A robot's bell-shaped skirt, 3 mm thick, slopes back where a depth camera and a sonar must look out level. From the robot's axis and the floor: its outside radius is 241 mm at 270 high, 214 at 317 and 182 at 365. It has two round-ended openings in front, 101.6 by 39.6 at 348 high and 59.6 by 34.6 at 291.

The upper one needs a pane, 95.4 by 33.4 by 2, with its face 172 ahead of the axis, and the camera behind it. The lower one takes the sonar, 53.4 by 28.4, its face 212 ahead. Their fixing ears lie 12 behind those faces, with holes 57 and 36 to each side. The part also locates the skirt on two rubber grommets, bore 7 and length 7.8, 52 to each side, 290 high, front lips 176.5 ahead; it must pull off by hand. 200 a year.

Level pockets in a sloping, curved wall, with pegs and screw posts behind them, would take a deep and costly mould. At 200 a year that doesn't pay, so I sinter it in PA12 as one piece.

A 2.5 mm backing plate, 132 by 118, follows the inside of the skirt with 0.1 mm for glue. It gives a large bond and ties both pockets together. Each pocket is a tube with 2.5 mm walls that fills its opening with 0.3 of play and ends flush with the skirt's outside. That face is smoothed and painted with the skirt's white.

In the upper pocket a 3 mm ledge carries the pane. The lower one stays open for the sonar. Four 8 mm posts end exactly at the sensors' ears, with 2.2 pilot holes for self-tapping screws.

The pegs are 7 mm, like the grommets' bore, with heads of 8.4 that snap through the rubber. Both sides of each head are tapered, so a straight pull frees the skirt.

CAD program (OpenSCAD, mm):

```openscad
// Sensor housing. Bonded inside the skirt: two level pockets, for the depth camera and the sonar, and two pegs that snap into the rubber grommets.

$fn = 96;
eps = 0.01;

SIDES = [-1, 1];
PLATE = 4.76;
SHELL = 3;  // walls of formed covers
SKIN = 2.5;  // walls of moulded or printed covers
BOND = 0.1;
PILOT = 2.2;  // holes for 2.9 screws that cut their own thread
NOSE_X = 52;
NOSE_Y = -175;
NOSE_Z = 290;
PEG = 7;
PEG_HEAD = 8.4;
GROMMET_LIP = 1.5;
BELL = [[255, 230], [241, 270], [214, 317], [182, 365], [151, 413], [127, 461], [114, 505], [109, 555], [110, 595], [116, 630], [124, 660], [130, 680]];  // [r, z]
DEPTH_PORT = [96, 34, -172, 348];  // depth camera window: width, height, y, z
SONAR_PORT = [54, 29, -212, 291];
PORT_PLATE = [132, 262, 380];  // width, low z, high z
PORT_SCREW = [[DEPTH_PORT, 57], [SONAR_PORT, 36]];
PANE = 2;

BELL_SPANS = 4;  // spans of the bell, from its rim, that reach past the housing
BELL_STEPS = 12;  // facets along each span
BELL_FN = 480;

// The bell's meridian is a cubic spline, with its knots spaced by chord length.
last = len(BELL) - 1;
function knot(i) = i == 0 ? 0 : knot(i - 1) + norm(BELL[i] - BELL[i - 1]);
KNOTS = [for (i = [0 : last]) knot(i)];

// Divided difference of the points i to j.
function divided(i, j) = i == j ? BELL[i]
    : (divided(i + 1, j) - divided(i, j - 1)) / (KNOTS[j] - KNOTS[i]);

// Each end takes the slope of the cubic through its four nearest points.
FIRST_SLOPE = divided(0, 1)
    + divided(0, 2) * (KNOTS[0] - KNOTS[1])
    + divided(0, 3) * (KNOTS[0] - KNOTS[1]) * (KNOTS[0] - KNOTS[2]);
LAST_SLOPE = divided(last - 1, last)
    + divided(last - 2, last) * (KNOTS[last] - KNOTS[last - 1])
    + divided(last - 3, last) * (KNOTS[last] - KNOTS[last - 1]) * (KNOTS[last] - KNOTS[last - 2]);

// Forward elimination and back substitution for the slopes at the knots.
function sweep(i) = i == 0 ? [0, FIRST_SLOPE]
    : let (before = sweep(i - 1),
           g = KNOTS[i] - KNOTS[i - 1],
           h = KNOTS[i + 1] - KNOTS[i],
           pivot = 2 * (g + h) - h * before[0])
      [g / pivot, (3 * (h * divided(i - 1, i) + g * divided(i, i + 1)) - h * before[1]) / pivot];
function slope(i) = i == last ? LAST_SLOPE
    : let (row = sweep(i)) row[1] - row[0] * slope(i + 1);
SLOPES = [for (i = [0 : last]) slope(i)];

// A smooth line that rises through the bell's [r, z] points, moved inward by wall.
function meridian(wall = 0) = [
    for (k = [0 : BELL_SPANS * BELL_STEPS])
        let (i = min(floor(k / BELL_STEPS), BELL_SPANS - 1),
             u = k / BELL_STEPS - i,
             h = KNOTS[i + 1] - KNOTS[i],
             chord = BELL[i + 1] - BELL[i],
             a = h * SLOPES[i],
             b = 3 * chord - h * (2 * SLOPES[i] + SLOPES[i + 1]),
             c = h * (SLOPES[i] + SLOPES[i + 1]) - 2 * chord,
             way = a + 2 * u * b + 3 * u * u * c)
        BELL[i] + u * a + u * u * b + u * u * u * c
            + wall * [-way[1], way[0]] / norm(way)
];

function reversed(points) = [for (i = [len(points) - 1 : -1 : 0]) points[i]];

// The front sector, about -y, of a solid of revolution.
module spun(profile) {
    rotate([0, 0, -120])
        rotate_extrude(angle = 60, $fn = BELL_FN)
            polygon(profile);
}

module bell(wall = 0) {
    line = meridian(wall);
    spun(concat([[0, line[0][1]]], line, [[0, line[len(line) - 1][1]]]));
}

// A place whose z axis points along +y.
module facing(origin) {
    translate(origin) rotate([-90, 0, 0]) children();
}

// A flat outline in XZ, drawn toward -y.
module prism(start, end) {
    rotate([90, 0, 0])
        translate([0, 0, start])
            linear_extrude(end - start) children();
}

module port_outline(port, grow = 0) {
    translate([0, port[3]])
        hull()
            for (s = SIDES)
                translate([s * (port[0] - port[1]) / 2, 0])
                    circle(d = port[1] + 2 * grow);
}

module nose_seats() {
    for (s = SIDES)
        facing([s * NOSE_X, NOSE_Y, NOSE_Z]) children();
}

module peg() {
    neck = PLATE + GROMMET_LIP;
    rotate_extrude()
        polygon([
            [0, -GROMMET_LIP - eps], [PEG / 2, -GROMMET_LIP - eps],
            [PEG / 2, neck], [PEG_HEAD / 2, neck + 1],
            [PEG_HEAD / 2, neck + 2], [2, neck + 7], [0, neck + 7]
        ]);
}

module posts() {
    intersection() {
        union() {
            for (screw = PORT_SCREW, s = SIDES) {
                port = screw[0];
                facing([s * screw[1], -260, port[3]])
                    cylinder(d = 8, h = port[2] + 12 + 260);
            }
            nose_seats()
                translate([0, 0, -85])
                    cylinder(d = 12, h = 85 - GROMMET_LIP);
        }
        bell(SHELL + 1);
    }
}

module bonded_plate() {
    wide = PORT_PLATE[0];
    low = PORT_PLATE[1];
    high = PORT_PLATE[2];
    intersection() {
        spun(concat(meridian(SHELL + BOND), reversed(meridian(SHELL + BOND + SKIN))));
        prism(0, 300)
            translate([0, (low + high) / 2])
                offset(r = 10)
                    square([wide - 20, high - low - 20], center = true);
    }
}

module port_collars() {
    intersection() {
        for (screw = PORT_SCREW) {
            port = screw[0];
            prism(-port[2] - 2 * SKIN, 300) port_outline(port, SKIN);
        }
        bell();
    }
}

module port_cuts() {
    for (screw = PORT_SCREW) {
        port = screw[0];
        if (port == DEPTH_PORT)
            prism(-port[2] - PANE, 300) port_outline(port);
        prism(100, 300 + eps) port_outline(port, port == DEPTH_PORT ? -3 : 0);
        for (s = SIDES)
            facing([s * screw[1], port[2] + 12, port[3]])
                translate([0, 0, -9])
                    cylinder(d = PILOT, h = 9 + eps);
    }
}

difference() {
    union() {
        posts();
        nose_seats() peg();
        bonded_plate();
        port_collars();
    }
    port_cuts();
}
```
